- Thumb control that ejects the tip of a pipette shared by left- and right-handed users. It must stay put at left, middle or right, 82° apart, and move down 11.5 mm in each place.
- Datum: swivel axis, and the plane of the part's underside, 0.1 mm above a flat pusher.
- Pivot: a knurled steel pin, 3.5 mm across, rises 4.2 mm into the part. It has a groove 2.9 mm across from 2.4 to 3.1 mm up, and must turn with the part.
- Detent: two sprung 2 mm balls, 3.6 mm from the axis at ±41° from straight back, stand 0.5 mm above the datum and press up with 3.1 N each.
- Room: a cap in front leaves 5.2 mm of radius. The handle's back edge lies about 3 mm in front of the axis.
- Thumb: up to 45 N, 14 mm from the axis.
- Ethanol; steam at 121 °C.
- Yearly need: 20,000.

Either thumb must find the pad, so it swings about a small hub instead of being fixed to one side. I mould hub and pad in one piece of PPS-GF40 round the steel pin. The plastic fills the pin's knurl and groove, and stays stiff in steam.

- **Detent:** four dimples, 82° apart, serve three positions, because both balls always find a pair. With 50° flanks, 2 × 3.1 N × tan 50° × 3.6 mm = 27 N·mm holds the pad before friction.
- **Hub:** 9.7 mm across at the foot, enough to surround the dimples and still clear the cap by 0.35 mm.
- **Neck:** 5.4 mm wide, so it passes the handle's edge when swung aside. It is 3.6 mm thick; 45 N at 9.5 mm from the hub gives about 60 MPa, and this plastic breaks well above 100.
- **Pad:** it widens to 12.2 mm under the thumb and slopes up outward at 32°.

The mould parts through the pad.

CAD program (build123d, mm):

```python
"""Ejector button."""

from math import cos, radians, sin, tan
from build123d import *

CLIP_GROOVE = 0.7
PUSHER_Z = 62
PUSHER_H = 25.8
SWIVEL_STEP = 82
SWIVEL_Z = PUSHER_Z + PUSHER_H + 0.1
PIVOT_D, PIVOT_L, PIVOT_GRIP, PIVOT_SCREW = 3.5, 7.6, 4.2, (2, 4, 4.6, 1.3)
PIVOT_NECK, TAP_PITCH, TAP_L = (2.9, 2.4), 0.4, 4.8  # the neck, by diameter and height, keys the pin in the button
BALL_D = 2
BALL_R = 3.6
BALL_LIFT = 0.5
DIMPLE_ANGLE = 50
BALL_Z = SWIVEL_Z + BALL_LIFT - BALL_D / 2
PAD_AT, PAD_TILT = (14, 0, 9.6), 32
PAD = [(-13, 2.8, 1.8), (-10, 2.7, 1.8), (-7.5, 2.9, 1.8), (-5, 3.9, 1.8), (-2.5, 5.4, 1.8), (0, 6.1, 1.9), (2.5, 5.7, 1.8),
       (4.5, 4.5, 1.6), (5.8, 2.9, 1.2), (6.5, 1, 0.5)]  # along it, half width, half thickness
LOW = (Align.CENTER, Align.CENTER, Align.MIN)


def clip_groove(diameter, z, width=CLIP_GROOVE):
    with BuildSketch(Plane.XZ) as groove:
        with Locations((diameter / 2, z)):
            Rectangle(2, width, align=Align.MIN)
    return groove.sketch


def make_pivot_pin():
    """Knurled where the ejector button is moulded on, and tapped for the pivot screw."""
    tap, drill = PIVOT_SCREW[0] / 2, (PIVOT_SCREW[0] - TAP_PITCH) / 2
    with BuildPart() as part:
        Cylinder(PIVOT_D / 2, PIVOT_L + PIVOT_GRIP, align=LOW)
        chamfer(edges().sort_by(Axis.Z)[0], 0.2)
        revolve(clip_groove(PIVOT_NECK[0], PIVOT_L + PIVOT_NECK[1]), Axis.Z, mode=Mode.SUBTRACT)
        with BuildSketch(Plane.XZ):
            Polygon((0, 0), (tap, 0), (tap, TAP_L), (drill, TAP_L), (drill, TAP_L + 1.2), (0, TAP_L + 1.7), align=None)
        revolve(axis=Axis.Z, mode=Mode.SUBTRACT)
    return part.part


pin, slope = make_pivot_pin(), radians(DIMPLE_ANGLE)
dimple, depth = (BALL_Z + BALL_D / 2 / cos(slope) - SWIVEL_Z) / tan(slope), BALL_LIFT + 0.2
pad = Plane(PAD_AT, x_dir=(0, 1, 0), z_dir=(cos(radians(PAD_TILT)), 0, sin(radians(PAD_TILT))))
with BuildPart() as part:
    for along, width, thickness in PAD:
        with BuildSketch(pad.offset(along)):
            Ellipse(width, thickness)
    loft()
    with BuildSketch(Plane.XZ):
        with BuildLine():
            Polyline((0, 5.6), (0, 0), (4.85, 0), (4.4, 4.6))
            TangentArc((0, 5.6), (4.4, 4.6), tangent=(1, 0))
        make_face()
    revolve(axis=Axis.Z)
    with PolarLocations(BALL_R, 4, -1.5 * SWIVEL_STEP, 4 * SWIVEL_STEP):
        Cone(dimple, dimple - depth / tan(slope), depth, align=LOW, mode=Mode.SUBTRACT)  # three positions for the pair of balls
    with Locations((0, 0, -PIVOT_L)):
        add(pin, mode=Mode.SUBTRACT)

result = part.part
```
